At the top of a short tubular column, a flange is needed to hold a removable load table. Heights are from the table's underside.

- Column wall: 403.9 mm inside diameter, upper edge at -1 mm. No joint may show from outside.
- Table: twelve M8 countersunk screws on a 372 mm circle, the first at 0 degrees, reaching down to -12.3 mm.
- At the column's bottom, twelve M8 socket screws with 13 mm heads lie on the same circle, turned by 15 degrees. They must go in and out from above with the table off.
- The middle 320 mm stays open for a camera and for service.
- Loads: 7.4 kN down, 900 N m of tilt and 780 N m of torque.
- 200 columns a year.

To hide the joint, the flange goes inside the wall, with 0.2 mm of clearance on its diameter, and is welded there. Its face stands 1 mm above the wall's edge, so the table rests on the flange alone.

Mild steel S235 welds well and is strong enough. The ring is laser cut from 12.7 mm plate and faced to 12 mm after welding, which makes the table's seat flat. Twelve millimetres give the M8 threads one and a half diameters of grip, and they are tapped right through.

Between the threads I cut twelve 15 mm holes. A 13 mm screw head passes through them, and so does its driver. The bore is 340 mm. This puts the 372 mm circle in the middle of the remaining ring, with over 8 mm of metal on both sides of each access hole.

CAD program (CadQuery, mm):

```python
"""Column head. Welded inside the column's wall, so that no seam shows.

Its underside is z = 0; the table's underside lies on its top face, at z = 12.
"""

import cadquery as cq

T3 = 3.04
WELD_FIT = 0.2
COLUMN_D = 410
COLUMN_HEAD_T = 12
COLUMN_PCD, COLUMN_SCREWS, COLUMN_HEAD_BORE, COLUMN_ACCESS = 372, 12, 340, 15

COLUMN_HEAD_D = COLUMN_D - 2 * T3 - WELD_FIT

table_holes = (
    cq.Workplane("XY")
    .polarArray(COLUMN_PCD / 2, 0, 360, COLUMN_SCREWS)
    .circle(8 / 2)
    .extrude(COLUMN_HEAD_T)
)
# the driver reaches the foot's screws through these
access_holes = (
    cq.Workplane("XY")
    .polarArray(COLUMN_PCD / 2, 15, 360, COLUMN_SCREWS)
    .circle(COLUMN_ACCESS / 2)
    .extrude(COLUMN_HEAD_T)
)

result = (
    cq.Workplane("XY")
    .circle(COLUMN_HEAD_D / 2)
    .circle(COLUMN_HEAD_BORE / 2)
    .extrude(COLUMN_HEAD_T)
    .cut(table_holes)
    .cut(access_holes)
)
```
